Hair and carpet dust must not reach the bush of a vacuum's side brush spindle. Design the seal that stops them.

It sits in a pocket of the plastic cover, 11 mm across and 1.4 mm deep, closed above by the end of the bush. Take the pocket's floor as zero, up being towards the bush. A 10 mm hole leads on down through the floor and opens to the outside at −1.3 mm. Nothing may stick out of it, because the brush turns just below.

The acetal spindle passes through at 7.88 mm diameter. That diameter ends at −2.1 mm with a 0.3 mm chamfer, and a hexagon 5 mm across flats goes on down into the brush. The spindle floats 0.15 mm either way. It turns at about 150 rpm in both directions, lightly greased.

Friction matters: seal and bushes together may take 5 mN·m, even when dry. One per drive, 200,000 drives a year.

With only 5 mN·m to spend, a solid ring squeezed onto the spindle would drag too much. A thin lip that bends needs far less force, so the seal is a ring with a conical lip, pressed in nitrile rubber, which stands the grease.

The ring is 11.2 mm across, 0.1 mm per side larger than its pocket, so it grips and does not turn with the spindle. Its height of 1.3 mm leaves 0.1 mm under the bush.

The lip points outward, towards the dust. Its 7.5 mm edge is stretched by 0.19 mm per side on the spindle. It hangs 1.1 mm below the floor, which keeps it 0.2 mm inside the hole. Around its tip there is 0.45 mm of space before fitting and about 0.26 mm after, so it stays free to follow the spindle.

I estimate a total lip force of 1.1 N. Dry, that drags 1.1 × 0.8 × 3.94 = 3.5 mN·m, still to be tested.

The model, in FreeCAD:

```python
"""Dust seal. A ring with a thin conical lip, which points toward the dust and is free to flex in the collar's hole."""

import FreeCAD as App
import Part
from FreeCAD import Vector

COLLAR_HOLE = 10
SEAL_D = 11.2
SEAL_H = 1.3
SEAL_WALL = 0.9
SEAL_LIP_D, SEAL_LIP_DROP, SEAL_LIP_ROOT, SEAL_LIP_LAND = 7.5, 1.1, 1.1, 0.8

outer_r, inner_r, lip_r = SEAL_D / 2, SEAL_D / 2 - SEAL_WALL, SEAL_LIP_D / 2
points = [(lip_r, -SEAL_LIP_DROP), (lip_r + SEAL_LIP_LAND, -SEAL_LIP_DROP), (COLLAR_HOLE / 2, 0), (outer_r, 0),
          (outer_r, SEAL_H), (inner_r, SEAL_H), (inner_r, SEAL_LIP_ROOT)]
profile = Part.makePolygon([Vector(x, 0, z) for x, z in points + points[:1]])
seal = Part.Face(profile).revolve(Vector(0, 0, 0), Vector(0, 0, 1), 360)

result = seal
Part.show(result)
```
